A folding handle pivots on two steel lugs, and a nut on the pivot pin squeezes the whole stack to create friction. Something must keep the lugs from being bent together.

Measured from the pivot axis:
- gap between the lugs: 21 mm as welded; the part is dropped in from above once the lugs are welded and hot-dip galvanised;
- pivot pin 12 mm in diameter, which turns with the handle and must not rub hard on this part;
- each lug has a 14 mm bore round the pin, filled by a bush that ends flush with the lug's inner face;
- a stop tube of 12 mm sweeps past between the lugs, its axis 25 mm from the pivot;
- squeeze: 2.5 kN, constant.

Damp surroundings. Thirty pieces a year.

A plain ring round the pin does this job. The bushes fill the lugs' 14 mm bores, so the squeeze has to pass outside them. With a 20 mm outside diameter, the ring bears on 160 mm² of each lug: 2500/160 = 16 MPa, far below what steel takes.

The stop tube comes within 19 mm of the axis. The ring ends at 10 mm, which leaves 9 mm free.

A 3.5 mm wall gives a 13 mm bore, half a millimetre clear of the pin all round, so the pin turns in its bushes and not in the spacer.

It is 20.4 mm long, 0.6 mm less than the gap as welded. The zinc bath adds about 0.085 mm to each lug's inner face, so the gap shrinks to 21 - 0.17 = 20.83 mm. A 20.8 mm spacer would have 0.03 mm left, which is less than a saw cut varies, and might not go in. At 20.4 mm there is 0.43 mm to drop it in, and the lugs close that gap with a slight bend of about 0.2 mm each when the nut is tightened.

S355 tube is sawn to length, tumbled to remove the burrs and zinc-plated against the damp. Nothing here calls for turning.

CAD program (build123d, mm):

```python
"""Lug spacer. Takes the pivot nut's squeeze between the lugs"""

from build123d import *

LUG_X = 10.5
LUG_SPACER_D, LUG_SPACER_WALL, LUG_SPACER = 20, 3.5, 2 * LUG_X - 0.6  # room for the zinc on the lugs and for the saw cut
LOW = (Align.CENTER, Align.CENTER, Align.MIN)
CUT = Mode.SUBTRACT
inside = LUG_SPACER_D - 2 * LUG_SPACER_WALL
outside = LUG_SPACER_D
height = LUG_SPACER

with BuildPart() as ring:
    Cylinder(outside / 2, height, align=LOW)
    Cylinder(inside / 2, height, align=LOW, mode=CUT)

result = ring.part
```
